- Fixed axle of a robot's hub-motor wheel. The wheel turns round it; the motor's lead leaves through it.
- Datum: wheel's middle plane, z inboard.
- Two bearings, 15 bore x 11 wide, start 18 mm each side of the datum. The outboard inner ring floats, pushed by a wave washer (15.3 x 20) working in 1.2 mm.
- Stator hub: bore 20, from z = -13 to 8, fitted from inboard, with a 6 x 6 x 14 key.
- Supports: 26 wide, centred at z = ±45. Their clamp caps are 22 wide and press on a plane 6 mm under the axle's centre.
- Lead: 7 mm jacket, entering inboard; its separate cores must emerge near z = 10.
- Load 640 N on the wheel; torque 10 N m.
- 200 a year.

Everything sits on one line, so this is a turned part, 116 mm long to fill both supports. C45 grinds well at the journals.

The journals are 14.98, so the inner rings, which stand still under their load, slide on. The middle is 20 for the stator, with a 24 collar from -16 to -13 that locates it. The outboard shoulder stops at -16.8, which leaves the washer its 1.2 mm.

A flat at each end, 6 mm from the centre, takes the motor's torque. The flats begin at 33.7, so their ends centre the axle between the caps with 0.3 of play.

An 8 mm bore takes the lead from the inboard end, its mouth opened to 10 for a softer edge. It ends in a cross slot, 9 x 11, where the cores come out. That slot is the weakest place in bending: 320 x 21.5 = 6,900 N mm on about 274 mm³ gives 25 MPa. The bearings, not strength, set the journals' diameter.

The model, in build123d:

```python
"""Axle, about the wheel's middle plane: z runs inboard, x points down."""

from build123d import *

SIDES = (-1, 1)  # outboard and inboard end
ROD_X = 45
CARRIER_W = 26
AXLE_D, AXLE_L, AXLE_FLAT, AXLE_BORE, SEAT_D, COLLAR_D = 15, 116, 6, 8, 20, 24
JOURNAL_D, BORE_MOUTH, CAP_PLAY = 14.98, 10, 0.3  # 15 f6: the inner rings stand still under their load, and slide on
WAVE_GAP = 1.2
HUB_HALF = 18
STATOR_HUB = (-13, 8)
KEY_W, KEY_L, KEY_DEPTH, KEY_Z = 6, 14, 3.5, -4.5  # DIN 6885 key
LEAD_SLOT = (11, 9)
LEAD_SLOT_Z = 11.5


def level(z):
    return Plane.XY.offset(z)


def sideways(x, y=0, z=0):
    """A plane that looks along the axle's x; its own x and y are the axle's y and z."""
    return Plane((x, y, z), x_dir=(0, 1, 0), z_dir=(1, 0, 0))


def block(x, y, z):
    """A box between the limits given for each axis."""
    return Solid.make_box(x[1] - x[0], y[1] - y[0], z[1] - z[0], Plane((x[0], y[0], z[0])))


def turned(profile):
    """The solid of a profile of (diameter, z) corners about z."""
    with BuildPart(mode=Mode.PRIVATE) as body:
        with BuildSketch(Plane.XZ):
            Polygon(*((d / 2, z) for d, z in profile), align=None)
        revolve(axis=Axis.Z)
    return body.part


CAP_W = CARRIER_W - 4
FLAT_FROM = ROD_X - CAP_W / 2 - CAP_PLAY
AXLE_PROFILE = ((0, -AXLE_L / 2), (JOURNAL_D - 1.6, -AXLE_L / 2), (JOURNAL_D, 0.8 - AXLE_L / 2), (JOURNAL_D, WAVE_GAP - HUB_HALF), (SEAT_D, WAVE_GAP - HUB_HALF),
                (SEAT_D, STATOR_HUB[0] - 3), (COLLAR_D, STATOR_HUB[0] - 3), (COLLAR_D, STATOR_HUB[0]), (SEAT_D, STATOR_HUB[0]), (SEAT_D, HUB_HALF - 0.5),
                (SEAT_D - 1, HUB_HALF), (JOURNAL_D, HUB_HALF), (JOURNAL_D, AXLE_L / 2 - 0.8), (JOURNAL_D - 1.6, AXLE_L / 2), (0, AXLE_L / 2))

with BuildPart() as axle:
    add(turned(AXLE_PROFILE))
    add([block((AXLE_FLAT, AXLE_D), (-AXLE_D, AXLE_D), sorted((s * FLAT_FROM, s * AXLE_L))) for s in SIDES], mode=Mode.SUBTRACT)
    with BuildSketch(sideways(SEAT_D / 2 - KEY_DEPTH, 0, KEY_Z)):
        SlotOverall(KEY_L, KEY_W, rotation=90)
    extrude(amount=KEY_W, mode=Mode.SUBTRACT)
    with BuildSketch(sideways(0, 0, LEAD_SLOT_Z)):  # the lead's way out, deburred
        SlotOverall(*LEAD_SLOT, rotation=90)
    extrude(amount=SEAT_D, both=True, mode=Mode.SUBTRACT)
    with Locations(level(AXLE_L / 2)):
        CounterSinkHole(AXLE_BORE / 2, BORE_MOUTH / 2, AXLE_L / 2 - LEAD_SLOT_Z, 60)

result = axle.part
```
